We need 200,000 egg cups a year for a steam poacher. Each holds one large egg, at least 55 mL, and the cooked egg must tip out cleanly, without PTFE.

Datum: the centre of the cup's opening, on the tray's upper face. The opening is 66 mm wide in a 1.2 mm floor. A 7.2 mm key hole lies 43.5 mm from the centre.

A knob stands above the key hole, on an M4 stud, and a dome nut holds it from below. The nut is 8 mm high: first a hexagon 3.2 mm high and 8.1 mm over its corners, then a round end of 6.5 mm. The round end must enter the key hole, so that the cup seats one way only; the hexagon can't.

The next cup's centre is 79.9 mm away, 30° off the line from your centre to the key hole, so keep the round rim within 39 mm of yours. Go no deeper than 29 mm below the tray's face, because of the water. The cup is lifted by the knob, with a 70 g egg in it.

The nut sets the rim's height. The rim is 4.5 mm high with its edge turned down to stand on the tray, so the tab's underside is 3.7 mm up. The hexagon then stops 0.5 mm above the tray and the round end reaches 4.3 mm below its face, through the key hole.

The rim is 73 mm across, which leaves 6.9 mm between the round rims, and runs out to a tab of 7 mm radius under the knob. The tab's side comes nearest to the next cup, at 3.3 mm. The turned edge follows the tab too and stiffens it.

The bowl is 27 mm deep and 64.5 mm wide at the top, with 8° walls and a 14 mm heel, so the egg slides out. It holds about 73 mL to the brim. Its underside is 23.3 mm below the tray's face, and it has 1.1 mm of clearance in the opening.

Aluminium 3003, 0.8 mm, passes heat quickly and draws well. The cup is drawn, turned down, trimmed, pierced and sprayed with ceramic nonstick.

CAD program (FreeCAD, mm):

```python
"""Cup."""

from math import cos, radians, sin, sqrt, tan

import FreeCAD as App
import Part
from FreeCAD import Vector

CUP_D, CUP_T, CUP_RIM, CUP_BEND = 73, 0.8, 4.5, 2
BOWL_D = 64.5
BOWL_DEPTH, BOWL_DRAFT, BOWL_HEEL = 27, 8, 14
TAB_R = 7
TAB_REACH = 43.5
M4_HOLE = 4.5
BOWL = [(0, CUP_RIM - BOWL_DEPTH), (BOWL_D / 2 - BOWL_DEPTH * tan(radians(BOWL_DRAFT)), CUP_RIM - BOWL_DEPTH, BOWL_HEEL),
        (BOWL_D / 2, CUP_RIM, CUP_BEND), (CUP_D / 2 - CUP_BEND - 0.2, CUP_RIM)]


def outline(thickness):
    """The bowl's line, moved out by thickness: its ends and the tangent points and middles of its two bends."""
    draft = radians(BOWL_DRAFT)
    half = radians(90 - BOWL_DRAFT) / 2
    half_turn = tan(half)
    (x0, z0), (x1, z1, heel), (x2, z2, bend), (x3, z3) = BOWL
    x1, x2 = x1 + thickness * half_turn, x2 + thickness * half_turn
    heel, bend = heel + thickness, bend - thickness
    a, b = heel * half_turn, bend * half_turn
    points = [
        (x0, z0),
        (x1 - a, z1),
        (x1 - a + heel * sin(half), z1 + heel * (1 - cos(half))),
        (x1 + a * sin(draft), z1 + a * cos(draft)),
        (x2 - b * sin(draft), z2 - b * cos(draft)),
        (x2 + b - bend * sin(half), z2 - bend * (1 - cos(half))),
        (x2 + b, z2),
        (x3, z3),
    ]
    return [Vector(x, 0, z - thickness) for x, z in points]


def outline_edges(points):
    """The lines and bends through the points of an outline, from either end."""
    p = points
    return [
        Part.LineSegment(p[0], p[1]).toShape(),
        Part.Arc(p[1], p[2], p[3]).toShape(),
        Part.LineSegment(p[3], p[4]).toShape(),
        Part.Arc(p[4], p[5], p[6]).toShape(),
        Part.LineSegment(p[6], p[7]).toShape(),
    ]


def teardrop(inset):
    """The cup's rim with its tab, seen from above."""
    r, tip = CUP_D / 2 - inset, TAB_R - inset
    s = (r - tip) / TAB_REACH
    c = sqrt(1 - s * s)
    p1 = Vector(r * s, -r * c, 0)
    p2 = Vector(TAB_REACH + tip * s, -tip * c, 0)
    p3 = Vector(TAB_REACH + tip * s, tip * c, 0)
    p4 = Vector(r * s, r * c, 0)
    return Part.Face(Part.Wire([
        Part.LineSegment(p1, p2).toShape(),
        Part.Arc(p2, Vector(TAB_REACH + tip, 0, 0), p3).toShape(),
        Part.LineSegment(p3, p4).toShape(),
        Part.Arc(p4, Vector(-r, 0, 0), p1).toShape(),
    ]))


def rounded_teardrop(inset, height, radius):
    """A teardrop block with its top edges rounded."""
    block = teardrop(inset).extrude(Vector(0, 0, height))
    top = [e for e in block.Edges if e.BoundBox.ZMin > height - 0.01]
    return block.makeFillet(radius, top)


hollow = rounded_teardrop(CUP_T, CUP_RIM - CUP_T, CUP_BEND - CUP_T)

inner, outer = outline(0), outline(CUP_T)
profile = Part.Wire(
    outline_edges(inner)
    + [Part.LineSegment(inner[-1], outer[-1]).toShape()]
    + outline_edges(outer[::-1])
    + [Part.LineSegment(outer[0], inner[0]).toShape()]
)
bowl = Part.Face(profile).revolve(Vector(0, 0, 0), Vector(0, 0, 1), 360)

cup = (
    rounded_teardrop(0, CUP_RIM, CUP_BEND)
    .cut(hollow)
    .cut(Part.makeCylinder(BOWL[-1][0], CUP_RIM))
    .cut(Part.makeCylinder(M4_HOLE / 2, CUP_RIM, Vector(TAB_REACH, 0, 0)))
    .fuse(bowl)
    .removeSplitter()
)

result = cup
Part.show(result)
```
